This part closes the rear of a hosed-down servo motor and comes off for service. All positions are from the housing tube's rear end face.

The tube is of stainless steel 316, 113 outside, and has an M102 x 1.5 internal thread, usable to 9 deep, with clearance to 12. A rubber ring 1.5 thick when squeezed lies against the end face, from diameter 108.4 out to 113. Inside 108.4, metal must meet metal.

The cable entry's nut stands inside the tube from 10.5 inward. Leads over the circuit board arch about 6 beyond the end face, within 40 of the axis. The motor may extend 39 beyond the end face.

The motor works with its shaft horizontal or pointing down, so this end can face up. Water must run off. Expect high-pressure hot jets, cleaners and 25 N m of tightening. No outside screws or pockets are allowed. Quantity: 1,000 a year.

With no outside screws allowed, the cover itself is the screw. I turn it from 316 bar: first the hollow and thread, then the dome, held on a threaded bush. Then it is polished.

The skirt is 10 long and stops 0.5 short of the cable entry's nut. About 6.5 mm of thread engages. A relief of diameter 100 behind the thread lets the shoulder seat, and leaves 1.5 of wall over the 97 bore. The 108.4 land meets the tube's end and sets the rubber's squeeze at a 1.5 gap.

The outside is a dome of radius 430, which rises 3.7 from rim to centre, so water runs off when this end faces up. The ceiling is 8.5 above the end face near the wall and 10.5 at the middle, clear of the leads. The roof is about 2.5 thick or more.

I leave out spanner flats, since they would hold dirt. The plain rim, 7.2 mm straight below its rounded edge, takes a strap wrench. Cover and tube are both 316, which galls when dry, so the thread and the rubber are greased with food-grade paste at every fitting.

The model, in CadQuery:

```python
"""Rear cover. z runs rearward from the motor's mounting face; the housing tube's rear end face is at TUBE_END."""

import math

import cadquery as cq

LENGTH = 224.7
BODY_D, EDGE_R = 113, 1.5
TUBE_END = 211
RIM_END, DOME_R = 221, 430  # the dome drains when the motor stands upright
JOINT_GAP = 1.5
LAND_D = 108.4
COVER_THREAD = 102
COVER_THREAD_L = 10
COVER_BORE, COVER_FLAT_D, COVER_WALL = 97, 40, 2.5
COVER_START = TUBE_END - COVER_THREAD_L

COVER_CEILING = LENGTH - COVER_WALL - 0.7
COVER_OUTSIDE = [(COVER_THREAD / 2 - 1, COVER_START), (COVER_THREAD / 2, COVER_START + 1), (COVER_THREAD / 2, TUBE_END), (LAND_D / 2 - 0.3, TUBE_END), (LAND_D / 2, TUBE_END + 0.3),
                 (LAND_D / 2, TUBE_END + JOINT_GAP), (BODY_D / 2, TUBE_END + JOINT_GAP)]
COVER_RELIEF = (COVER_THREAD - 2, TUBE_END - 2.5, TUBE_END)
COVER_INSIDE = [(COVER_FLAT_D / 2, COVER_CEILING), (COVER_BORE / 2, RIM_END - 1.5, 2), (COVER_BORE / 2, COVER_START + 0.3), (COVER_BORE / 2 + 0.3, COVER_START)]


def dome_middle():
    """The point halfway along the dome's arc."""
    chord = math.hypot(BODY_D / 2, LENGTH - RIM_END)
    sagitta = DOME_R - math.sqrt(DOME_R**2 - (chord / 2) ** 2)
    return (BODY_D / 4 + sagitta * (LENGTH - RIM_END) / chord, (LENGTH + RIM_END) / 2 + sagitta * BODY_D / 2 / chord)


def cover_section():
    outline = (
        cq.Workplane("XY")
        .polyline([(0, LENGTH), (0, COVER_CEILING), *[c[:2] for c in COVER_INSIDE + COVER_OUTSIDE], (BODY_D / 2, RIM_END)])
        .threePointArc(dome_middle(), (0, LENGTH))
        .close()
    )
    return (
        cq.Sketch()
        .face(outline.val())
        .vertices(cq.selectors.NearestToPointSelector((BODY_D / 2, RIM_END, 0)))
        .fillet(EDGE_R)
        .reset()
        .vertices(cq.selectors.NearestToPointSelector((*COVER_INSIDE[1][:2], 0)))
        .fillet(COVER_INSIDE[1][2])
        .reset()
    )


relief_bore, relief_start, relief_end = COVER_RELIEF
relief = (
    cq.Workplane("XY", origin=(0, 0, relief_start))
    .circle(BODY_D / 2)
    .circle(relief_bore / 2)
    .extrude(relief_end - relief_start)
)

cover = (
    cq.Workplane("XZ")
    .placeSketch(cover_section())
    .revolve(360, (0, 0, 0), (0, 1, 0))
    .cut(relief)
)

result = cover
```
